- Removable back of a bench machine. It carries an extract fan and gives access to the electronics.
- Datum: x from the middle, z up from the bench; it lies on a face at y = 417.
- M4 threads: z = 463 at x = -540, -220, 100, 540; z = 92 at x = -540, -260, 20, 540; z = 34 at x = 130, 440.
- The opening behind it reaches down to z = 100, and to z = 42 between x = 100 and 470.
- Keep clear: mains inlet, x 485 to 515, z 39 to 73; water inlet, x = -40, below z = 65.
- End plates at x = ±580. Inside, a shelf's top is at z = 160 and top-cover flanges hang to z = 457.
- Fan: 92 mm, studs on an 82.5 mm square round (270, 300); no finger may reach it. Outside, a filter holder 341 mm wide lies flat on the cover round it.
- Electronics at x 110 to 450, below z = 157, need ventilation.
- An M4 earth stud at (520, 135). 200 a year.

One sheet has to close an opening with a stepped lower edge. The cover therefore ends at z = 82, with a tongue from x = 92 to 478 that goes down to z = 26. The tongue overlaps the low opening by 8 mm at each side and stops 7 mm short of the mains inlet.

It is 1.5 mm DC01, laser cut, bent and powder coated. Fourteen-millimetre flanges stiffen the upright ends, 0.5 mm from the end plates. They run from z = 164 to 449, between the shelf and the top cover's flanges.

Sixteen slots of 40 x 6 mm form the fan grille, too narrow for a finger. Twenty-four upright slots of 36 x 3 mm ventilate the electronics. Ten 4.5 mm holes take the cover's screws, and five 4 mm holes the pressed-in studs for fan and earth.

The model, in FreeCAD:

```python
"""Rear cover."""

import FreeCAD as App
import Part
from FreeCAD import Vector

WIDTH = 1180
END_T = 10
INNER = WIDTH / 2 - END_T
SHEET = 1.5
TOP_Z = 477
REAR, SILL, LOW_SILL, HATCH = 417, 100, 42, (100, 470)  # the rear wall is cut low behind board and supply
SHELF_Z = 160
FAN_X = 270
FAN_Z = 300
FAN_HOLES = 82.5
CLEAR = {3: 3.4, 4: 4.5, 5: 5.5}
Y = Vector(0, 1, 0)
SIDES = (-1, 1)


def square(a):
    return [(i * a / 2, j * a / 2) for i in SIDES for j in SIDES]


# screw and stud places as (x, z) on the rear wall
SILL_FIX = [(x, (LOW_SILL if HATCH[0] < x < HATCH[1] else SILL) - 8) for x in (-540, -260, 20, 130, 440, 540)]
REAR_FIX = SILL_FIX + [(x, TOP_Z - 14) for x in (-540, -220, 100, 540)]
FAN_FIX = [(FAN_X + x, FAN_Z + z) for x, z in square(FAN_HOLES)]
EARTH = (520, 135)


def block(x0, x1, y0, y1, z0, z1):
    return Part.makeBox(x1 - x0, y1 - y0, z1 - z0, Vector(x0, y0, z0))


def rounded(half, y0, y1, z0, z1, radius):
    """Block from -half to half in x, with its two upright edges at y1 rounded."""
    body = block(-half, half, y0, y1, z0, z1)
    corners = [e for e in body.Edges
               if abs(e.CenterOfMass.x) > half - 0.01 and e.CenterOfMass.y > y1 - 0.01]
    return body.makeFillet(radius, corners)


def drill(places, d):
    return [Part.makeCylinder(d / 2, 4, Vector(x, REAR - 1, z), Y) for x, z in places]


def slot(x, z, length, width):
    """Upright slot through the rear wall, centred on x and z."""
    r = width / 2
    h = length / 2 - r
    a, b = Vector(x - r, REAR, z - h), Vector(x - r, REAR, z + h)
    c, d = Vector(x + r, REAR, z + h), Vector(x + r, REAR, z - h)
    outline = Part.Wire([
        Part.LineSegment(a, b).toShape(),
        Part.Arc(b, Vector(x, REAR, z + h + r), c).toShape(),
        Part.LineSegment(c, d).toShape(),
        Part.Arc(d, Vector(x, REAR, z - h - r), a).toShape(),
    ])
    return Part.Face(outline).extrude(Y * SHEET)


def grille():
    """Slots over the fan, too narrow for a finger."""
    return [slot(FAN_X + (i - 3.5) * 9, FAN_Z + j * 22, 40, 6) for i in range(8) for j in SIDES]


edge, y = INNER - 0.5, REAR + SHEET
wall = block(-edge + 2 * SHEET, edge - 2 * SHEET, REAR, y, SILL - 18, TOP_Z - 2)
apron = block(HATCH[0] - 8, HATCH[1] + 8, REAR, y, LOW_SILL - 16, SILL)

# sheet folded forward at both ends, with inside radii of its thickness
z0, z1 = SHELF_Z + 4, TOP_Z - 28
folded = rounded(edge, y - 14, y, z0, z1, 2 * SHEET).cut(
    rounded(edge - SHEET, y - 14, REAR, z0, z1, SHEET))

cover = wall.multiFuse([apron, folded]).removeSplitter()

vents = [slot(300 + (i - 11.5) * 16, 128, 36, 3) for i in range(24)]  # vents of the electronics bay
holes = drill(REAR_FIX, CLEAR[4]) + drill(FAN_FIX + [EARTH], 4)

result = cover.cut(vents + grille() + holes)
Part.show(result)
```
